- Goes round the front end of the middle tube of a telescopic boom and connects two hydraulic cylinders to it.
- Origin on the boom's axis; x right, v up.
- Tube: hexagonal, 121 wide, upright sides, ridges at top and bottom with 30° slopes. The rounded ridges lie at v ±82.2. The collar is welded to it.
- Upper cylinder: its rod end is bolted on with one M20 at (0, 162) and pushes forward with 22.6 kN. A gusset supports the collar from behind up to v 136.
- Lower cylinder: its flange bolts on with two M12 at (±38, −162); thrust 22.6 kN. The 32 mm rod passes through at (0, −162) and already carries a 45 mm end fitting. Two gussets stand behind, beside the tube.
- A cable-chain rest, 50 wide, is welded on at x −164, with its underside at v −1.8.
- 60 a year, outdoors.

Two cylinders, a chain rest and a tube end meet in one plane, so one laser-cut plate of 19.05 mm S355 holds them all in place with no welded-on lugs.

The hexagonal opening is 0.15 mm larger all round than the tube, and an 18 mm rim follows its slopes. The upper ear tapers to a 34 mm radius round a 22 mm hole. Unsupported, it would bend at the ridge with 22.6 kN × 80 mm, about 258 MPa. The gusset cuts the free lever to 26 mm, and the stress there is about 113 MPa.

Below, a closed hole can't work: the rod's 45 mm fitting would need a hole that eats into the flange's seat. A slot 38 mm wide, open at the bottom, lets the rod in from below. The plate is 157 mm wide there, so the side gussets have something to weld to. The M12 holes are 13.5 mm.

A short arm on the left reaches x −189 and carries the full width of the chain rest.

The part in CadQuery (millimetres):

```python
"""Middle collar."""

from math import acos, atan2, cos, hypot, radians, sin, tan
import cadquery as cq

T5 = 4.76
T6 = 6.35
T19 = 19.05
BEND_R = {T6: 14.5}
CLEAR = {12: 13.5, 20: 22}
CUT_PLAY = 0.3  # across the opening round the tube, half of it on each side
HEX_SLOPE, PAD_GAP = 30, 8
HEX_STEP = (T6 + PAD_GAP) / cos(radians(HEX_SLOPE))
MIDDLE = (60.5, 102 - HEX_STEP)  # half width, height of the ridge
RIDGE_R = BEND_R[T6] + T6
COLLAR_T = T19
COLLAR_RIM = 18
RAM_V = 162
RAM_ROD = 32
RAM_PITCH = 76
CHAIN_X = -164
LOW_TRAY_V = 4
REST_V = LOW_TRAY_V - 1
REST_W = 50


def hexagon(size, grow=0, r=RIDGE_R):
    """The section of a boom, grown all round, as thick as the collar."""
    half, ridge = size[0] + grow, size[1] + grow / cos(radians(HEX_SLOPE))
    eave = ridge - half * tan(radians(HEX_SLOPE))
    points = [(half, -eave), (half, eave), (0, ridge), (-half, eave), (-half, -eave), (0, -ridge)]
    return cq.Workplane("XY").polyline(points).close().extrude(COLLAR_T).edges("|Z").fillet(r + grow)


# The upper lug, its sides tangent to the round end
lug_half, lug_v, lug_r = 66, 55, 34
rise = RAM_V - lug_v
angle = atan2(rise, -lug_half) - acos(-lug_r / hypot(lug_half, rise))
touch_x, touch_y = lug_r * cos(angle), RAM_V + lug_r * sin(angle)
lug = (
    cq.Workplane("XY")
    .moveTo(-lug_half, lug_v)
    .lineTo(lug_half, lug_v)
    .lineTo(touch_x, touch_y)
    .threePointArc((0, RAM_V + lug_r), (-touch_x, touch_y))
    .close()
    .extrude(COLLAR_T)
)

# The fork that takes a telescope cylinder's flange
seat_half = MIDDLE[0] + COLLAR_RIM
ram_seat = (
    cq.Workplane("XY")
    .polyline([(-seat_half, 0), (-seat_half, -RAM_V - 16), (seat_half, -RAM_V - 16), (seat_half, 0)])
    .close()
    .extrude(COLLAR_T)
    .edges("|Z and <Y")
    .fillet(10)
)
fork_slot = (
    cq.Workplane("XY")
    .center(0, -RAM_V - 20)
    .slot2D(40 + RAM_ROD + 6, RAM_ROD + 6, 90)
    .extrude(COLLAR_T)
)

# The arm under the chain tray
rest = (
    cq.Workplane("XY")
    .polyline([
        (-MIDDLE[0], REST_V - T5),
        (CHAIN_X - REST_W / 2, REST_V - T5),
        (CHAIN_X - REST_W / 2, REST_V - 24),
        (-MIDDLE[0], REST_V - 40),
    ])
    .close()
    .extrude(COLLAR_T)
    .edges("|Z")
    .edges("<X")
    .edges("<Y")
    .fillet(8)
)

ram_hole = cq.Workplane("XY").center(0, RAM_V).circle(CLEAR[20] / 2).extrude(COLLAR_T)
flange_holes = (
    cq.Workplane("XY")
    .pushPoints([(-RAM_PITCH / 2, -RAM_V), (RAM_PITCH / 2, -RAM_V)])
    .circle(CLEAR[12] / 2)
    .extrude(COLLAR_T)
)

collar = (
    hexagon(MIDDLE, COLLAR_RIM)
    .union(lug)
    .union(ram_seat)
    .union(rest)
    .cut(ram_hole)
    .cut(fork_slot)
    .cut(flange_holes)
    .cut(hexagon(MIDDLE, CUT_PLAY / 2))
)

result = collar
```
